Behind the cabin the body tapers to the tailgate, and this panel covers the upper right of that taper. Axes: x right, y forward from mid-wheelbase, z up from the ground.

The section is three tangent arcs. At y = -1,462 they are: top 2,117, roof radius 3,100, shoulder 346, half width 812 at z = 1,690, flank 1,100. At y = -2,124 they are: 2,068, 6,000, 100, 630 at z = 1,725, 1,000. Between the two, every value changes with the square of the distance. Other panels meet this one at z = 1,690 and 1,960 and at its front end; its rear end butts against a flat steel frame. Its front 8 mm also lie on a steel hoop, with 0.15 mm left for glue, and are bonded to it.

A marker lamp's stalk, 60 mm across, is bonded on. Its lead, 5 mm thick, passes the skin near x = 713, y = -1,929, z = 1,867, along the direction (0.72, -0.64, 0.26). It carries no load. One per vehicle, 12 a year, in full sun.

The surface bends in two directions at once, so it can't be folded or rolled from sheet. It has to be formed over a mould, and at 12 a year thermoforming is the cheapest way to do that. I use ABS, 5 mm thick, painted.

The panel comes off the mould sideways. The skin leans inward most at its upper front corner, and even there it keeps about 49° of draft.

The thickness is taken square to the tapering surface, so the inside stays parallel to the outside. The glue line to the frame lies on the cut rear edge, which is flat.

The edges need room in full sun. ABS grows about 0.09 mm per metre and kelvin, so from 20 to 70 °C the panel gains 0.662 × 50 × 0.09 = 3 mm in length and 0.27 × 50 × 0.09 = 1.2 mm in height. With edges that stop only 0.1 mm short of their seams, it jams against the frame and its neighbours, and bulges or strains its glue. So the rear edge stops 12 mm from the frame, and the upper and lower edges, which move 0.6 mm each, stop 2.5 mm from their seams, with elastic polyurethane in the gaps. That squeezes it by 3 / 12 = 25% and 0.6 / 2.5 = 24%, about as much as it bears. These gaps take only this panel's growth, so I ask the designers of the neighbours to set their own edges back by four times as far as those move. The panel below, 530 mm high, moves 0.53 × 50 × 0.09 / 2 = 1.2 mm at the seam and needs 5 mm.

The front edge stops 0.1 mm short of its seam, because the hoop holds it, but under the full 5 mm of ABS its glue is too thin. Steel grows only 0.012 mm per metre and kelvin, so the panel outgrows the hoop by 0.27 × 50 × (0.09 - 0.012) = 1.05 mm in height. That is 0.53 mm at each end, 3.5 times the glue's 0.15 mm, and tears it. So the inside of the front 10 mm is milled 2 mm deep after forming: 3 mm of ABS stay, and 2.15 mm of elastic polyurethane shear by only 0.53 / 2.15 = 25%.

There is one hole, 12 mm, drilled along the lamp's own axis rather than square to the skin, so that the lead runs straight into the stalk. It gives the 5 mm lead easy room and stays hidden under the 60 mm foot.

The part in CadQuery (millimetres):

```python
"""Right upper tail."""

import math
import cadquery as cq

WAIST, TAIL = (2117, 3100, 346, 812, 1690, 1100), (2068, 6000, 100, 630, 1725, 1000)
SKIN = 5
TRIM = 0.1
GAPS = ((TRIM, TRIM), (12, TRIM), (2.5, 2.5))  # how far the edges stop short in x, y and z, since ABS grows in the sun
LIP = (10, 3)  # the front edge is milled inside: how far back, and the thickness that stays
TAIL_FLOOR_Z = 1160
TAIL_Y = (-1462, -2124)
TAIL_SEAM_Z, TAIL_ROOF_Z = 1690, 1960
SIDE_POD_AT = (765, -1975, 1886)
SIDE_POD_AXIS = (0.72, -0.64, 0.26)


def block(xs, ys, zs):
    """A box between those bounds."""
    size = [b - a for a, b in (xs, ys, zs)]
    return cq.Workplane("XY").box(*size, centered=False).translate((xs[0], ys[0], zs[0]))


def arcs(section):
    """Centre (x, z), radius, and first and last angle of roof, shoulder and flank."""
    top, roof_r, shoulder_r, half, wide_z, flank_r = section
    roof, flank = cq.Vector(0, top - roof_r), cq.Vector(half - flank_r, wide_z)
    a, b, d = roof_r - shoulder_r, flank_r - shoulder_r, (flank - roof).Length
    along, way = (a * a - b * b + d * d) / (2 * d), (flank - roof).normalized()
    shoulder = roof + way * along + cq.Vector(way.y, -way.x) * math.sqrt(a * a - along * along)
    first, second = (math.atan2((shoulder - c).y, (shoulder - c).x) for c in (roof, flank))
    return [(roof, roof_r, math.pi / 2, first), (shoulder, shoulder_r, first, second), (flank, flank_r, second, -math.pi / 2)]


def on_skin(angle, depth=0, y=0, section=WAIST):
    """The point that lies so deep under the skin where its normal rises at that angle."""
    centre, r = next((c, r) for c, r, _, last in arcs(section) if angle >= last - 1e-9)
    return cq.Vector(centre.x + (r - depth) * math.cos(angle), y, centre.y + (r - depth) * math.sin(angle))


def normal(angle):
    return cq.Vector(math.cos(angle), 0, math.sin(angle))


def stations(section, low):
    _, (_, _, first, second), _ = arcs(section)
    last = math.asin((low - section[4]) / section[5])
    return [math.pi / 2, first, (first + second) / 2, second, (second + last) / 2, last]


def closed_outline(half):
    other = [cq.Vector(-p.x, p.y, p.z) for p in half]
    bows = [half[5:2:-1], half[3:0:-1], (half[1], half[0], other[1]), other[1:4], other[3:6]]
    edges = [cq.Edge.makeThreePointArc(*bow) for bow in bows]
    return cq.Wire.assembleEdges(edges + [cq.Edge.makeLine(other[5], half[5])])


def blended(end, ys, y):
    share = ((y - ys[0]) / (ys[1] - ys[0])) ** 2
    return [a + (b - a) * share for a, b in zip(WAIST, end)]


def tail(depth):
    """The solid that lies so deep under the skin of the tail; it runs a little past both ends."""
    low = TAIL_FLOOR_Z - 50
    wires = []
    for y in (TAIL_Y[0] + (TAIL_Y[1] - TAIL_Y[0]) * (0.135 * k - 0.04) for k in range(9)):
        here, ahead, half = blended(TAIL, TAIL_Y, y), blended(TAIL, TAIL_Y, y + 1), []
        for a, b in zip(stations(here, low), stations(ahead, low)):
            slope = (on_skin(b, 0, 0, ahead) - on_skin(a, 0, 0, here)).dot(normal(a))
            half.append(on_skin(a, depth * math.hypot(1, slope), y, here))
        wires.append(closed_outline(half))
    return cq.Workplane(obj=cq.Solid.makeLoft(wires))


FAR = 2500
POD_AXIS = cq.Vector(*SIDE_POD_AXIS).normalized()
box = ((0, FAR), TAIL_Y[::-1], (TAIL_SEAM_Z, TAIL_ROOF_Z))

# room for elastic glue on the hoop
rebate = tail(LIP[1]).intersect(block(box[0], (TAIL_Y[0] - LIP[0], TAIL_Y[0]), box[2]))

hole_start = cq.Vector(*SIDE_POD_AT) - POD_AXIS * (72 + 25)
hole = cq.Workplane(cq.Plane(origin=hole_start, normal=POD_AXIS)).circle(12 / 2).extrude(50)

result = (
    tail(0)
    .intersect(block(*((low + first, high - last) for (low, high), (first, last) in zip(box, GAPS))))
    .cut(tail(SKIN))
    .cut(rebate)
    .cut(hole)
)
```
